In this servo the second reduction wheel turns directly above the motor pinion, and its lower bearing stands on a fixed bridge over that pinion. The wheel has to get round the bridge. Heights are from the servo's base.

The bridge is coaxial with the wheel: Ø10 up to 39.7 mm, then a post of Ø7.6 up to 42.5. The wheel is carried by a steel arbor with a Ø4.54 stub from 42.5 to 45.2 mm, and the arbor's own teeth start at 45.2. The driving pinion has 13 teeth, module 0.4, 20°, shift +0.5. Its axis is 13.6 mm away and its teeth lie between 37.0 and 40.1 mm. Above it, on the same axis, a Ø10 pinion turns from 40.1 to 45.6. Below 37.0 mm another wheel turns.

Stall torque here is 0.31 N·m, at up to about 580 rpm, greased. Make 10,000 a year.

The teeth have to be low, at the driving pinion, and the grip on the arbor high, above the post. So the wheel becomes a bell: a toothed rim 2.3 mm wide, a hollow hub 7.8 mm tall and a roof of 2.5 mm with the Ø4.5 bore.

The hollow is Ø11, half a millimetre clear of the bridge all round. The hub's outside is Ø13, which leaves 1 mm of wall and 2 mm to the neighbouring pinion. The roof's underside clears the post by 0.2 mm, because the arbor's stub stands out that far and takes the thrust.

55 teeth make up the 13.6 mm centre distance, with a shift of −0.5 to suit the pinion. Stall puts 0.31 / 0.011 = 28 N on them. Brass takes that at the roots and machines quickly; its flanks will wear before the steel pinion's. Rim, hollow and bore are turned in one chucking so that the teeth run true to the arbor.

CAD program (CadQuery, mm):

```python
"""Wheel 2. A bell that covers the fixed bridge. z = 0 is the rim's underside, 37.4 mm above the servo's base."""

import math
import cadquery as cq

LEAD_IN = 0.3
STAGE_2 = (0.4, 13, 55, 0.5)
BACKLASH, PRESSURE_ANGLE = 0.03, 20
TOPPING_SHIFT = 0.35  # only teeth that are shifted further are topped; this wheel's, at -0.5, keep their full height
WHEEL_2_W = 2.3
SEAT_2 = 4.5
BELL_D, BELL_BORE, BELL_H, BELL_TOP = 13, 11, 7.8, 2.5  # the hollow hub of wheel 2
BORE_BREAK = 0.2


def wheel_of(stage):
    return stage[0], stage[2], -stage[3]


def tip_d(module, teeth, shift):
    return module * (teeth + 2 + 2 * min(shift, TOPPING_SHIFT))


def teeth_outline(module, teeth, shift):
    """Involute spur teeth, with a tooth on +X."""
    alpha, pitch_r = math.radians(PRESSURE_ANGLE), module * teeth / 2
    base_r, root_r, tip_r = pitch_r * math.cos(alpha), pitch_r - module * (1.25 - shift), tip_d(module, teeth, shift) / 2
    thickness = module * (math.pi / 2 + 2 * shift * math.tan(alpha)) - BACKLASH
    start_r, step = max(base_r, root_r), 2 * math.pi / teeth
    middle_r = (start_r + tip_r) / 2

    def polar(r, turn):
        return r * math.cos(turn), r * math.sin(turn)

    def flank(r, k, side):
        roll = math.acos(min(base_r / r, 1))
        turn = k * step + side * (thickness / (2 * pitch_r) + math.tan(alpha) - alpha - math.tan(roll) + roll)
        return polar(r, turn)

    gear = cq.Workplane("XY").moveTo(*flank(root_r, 0, -1))
    for k in range(teeth):
        if start_r > root_r:
            gear = gear.lineTo(*flank(start_r, k, -1))
        gear = (
            gear.threePointArc(flank(middle_r, k, -1), flank(tip_r, k, -1))
            .threePointArc(polar(tip_r, k * step), flank(tip_r, k, 1))
            .threePointArc(flank(middle_r, k, 1), flank(start_r, k, 1))
        )
        if start_r > root_r:
            gear = gear.lineTo(*flank(root_r, k, 1))
        gear = gear.threePointArc(polar(root_r, (k + 0.5) * step), flank(root_r, k + 1, -1))
    return gear.close()


hub = cq.Workplane("XY").circle(BELL_D / 2).extrude(BELL_H).faces(">Z").edges().chamfer(LEAD_IN)

bell = (
    teeth_outline(*wheel_of(STAGE_2))
    .extrude(WHEEL_2_W)
    .union(hub)
    .cut(cq.Workplane("XY").circle(BELL_BORE / 2).extrude(BELL_H - BELL_TOP))
    .faces(">Z")
    .workplane(origin=(0, 0, BELL_H))
    .cskHole(SEAT_2, SEAT_2 + 2 * BORE_BREAK, 90)
)

result = bell
```
